- Closes the rear of a gripper housing and covers its encoder and plugs. Heights are from the housing's rim, positions from its axis.
- Housing end: 60 x 40 outline, corners chamfered 2.5 and blended R1; recess 56 x 36, corners R4, 1.5 deep; four M3 threads on 48 x 28, 6.5 deep from the recess floor
- Inside: boards, plugs and wire bends stand up to 5.5 above the rim, within X ±26 and Y ±15.5. The corners beyond X 20 and Y 10 are free
- On the axis, a 2.5 mm hexagon key must reach a socket 1 mm above the rim; at other times a rubber plug for a 4 mm hole in a 1.5 mm panel, with a 6.5 head, shuts the way
- Overall height above the rim: 10 at most
- IP40, dry indoor use; opened for every board repair
- 1,000 a year

Boards and wires need 5.5 mm, so the cap gets a pocket 6 mm deep under a 2.5 mm roof, 8.5 mm in all. It is milled from 6061 plate, inside first, and black anodised; a mould would not pay at this number.

A 1.5 mm spigot with 0.1 mm of play centres it in the recess and covers the joint. M3 heads sink 3.2 mm into the corners. Their counterbores overlap the pocket's depth by 0.7 mm, so the corner columns start at X 20 and Y 10. That leaves 1 mm of wall beside each 6 mm counterbore; columns 1 mm smaller would leave none.

On the axis, a recess 8 mm wide and 1 mm deep thins the roof to the 1.5 mm that the plug grips, and hides its head. The 4 mm hole passes the key.

The model, in CadQuery:

```python
"""Rear cap."""

import cadquery as cq

CLEARANCE = {2: 2.2, 2.5: 2.9, 3: 3.4}
COUNTERBORE = {2.5: (5, 2.6), 3: (6, 3.2)}
LEAD_IN = 0.3  # chamfer of the spigot's end
WIDTH, DEPTH = 60, 40
CORNER_CHAMFER, CORNER_BLEND = 2.5, 1
CAP_H = 8.5
END_CHAMFER, SEAM_CHAMFER = 0.5, 0.25
CAVITY_X, CAVITY_Y = 26, 15.5  # half sizes of the body's hollow
COLUMN_X, COLUMN_Y = 21, 11  # where the housing's corner columns begin; the cap's begin CAP_COLUMN_GROWTH nearer the axis
CAVITY_R = 2.5
COLUMN_R = 1.5
RECESS_W, RECESS_D, RECESS_R = 56, 36, 4  # the housing's seat for the cap's spigot
RECESS_PLAY = 0.1
CORNER_PITCH = (48, 28)  # the cap's M3 screws
CAP_SPIGOT, CAP_POCKET, CAP_COLUMN_GROWTH = 1.5, 6, 1
RELEASE_HOLE, RELEASE_RECESS = 4, (8, 1)  # the release key's way through the cap


def cavity_block(w, h):
    return (
        cq.Workplane("XY", origin=(0, 0, -CAP_SPIGOT))
        .rect(w, h)
        .extrude(CAP_SPIGOT + CAP_POCKET)
        .edges("|Z")
        .fillet(CAVITY_R)
    )


def hollow(growth=0):
    x, y = COLUMN_X - growth, COLUMN_Y - growth
    corners = cq.selectors.BoxSelector(
        (-x - 0.1, -y - 0.1, -CAP_SPIGOT), (x + 0.1, y + 0.1, CAP_POCKET)
    )
    return (
        cavity_block(2 * CAVITY_X, 2 * y)
        .union(cavity_block(2 * x, 2 * CAVITY_Y))
        .edges("|Z")
        .edges(corners)
        .fillet(COLUMN_R)
    )


spigot = (
    cq.Workplane("XY")
    .rect(RECESS_W - RECESS_PLAY, RECESS_D - RECESS_PLAY)
    .extrude(-CAP_SPIGOT)
    .edges("|Z")
    .fillet(RECESS_R - RECESS_PLAY / 2)
    .faces("<Z")
    .edges()
    .chamfer(LEAD_IN)
)

cap = (
    cq.Workplane("XY")
    .rect(WIDTH, DEPTH)
    .extrude(CAP_H)
    .edges("|Z")
    .chamfer(CORNER_CHAMFER)
    .edges("|Z")
    .fillet(CORNER_BLEND)
    .faces(">Z")
    .edges()
    .chamfer(END_CHAMFER)
    .faces("<Z")
    .edges()
    .chamfer(SEAM_CHAMFER)
    .union(spigot)
    .cut(hollow(CAP_COLUMN_GROWTH))  # room for the encoder
    .faces(">Z")
    .workplane(origin=(0, 0, CAP_H))
    .rarray(*CORNER_PITCH, 2, 2)
    .cboreHole(CLEARANCE[3], *COUNTERBORE[3])
    .faces(">Z")
    .workplane(origin=(0, 0, CAP_H))
    .cboreHole(RELEASE_HOLE, *RELEASE_RECESS)
)

result = cap
```
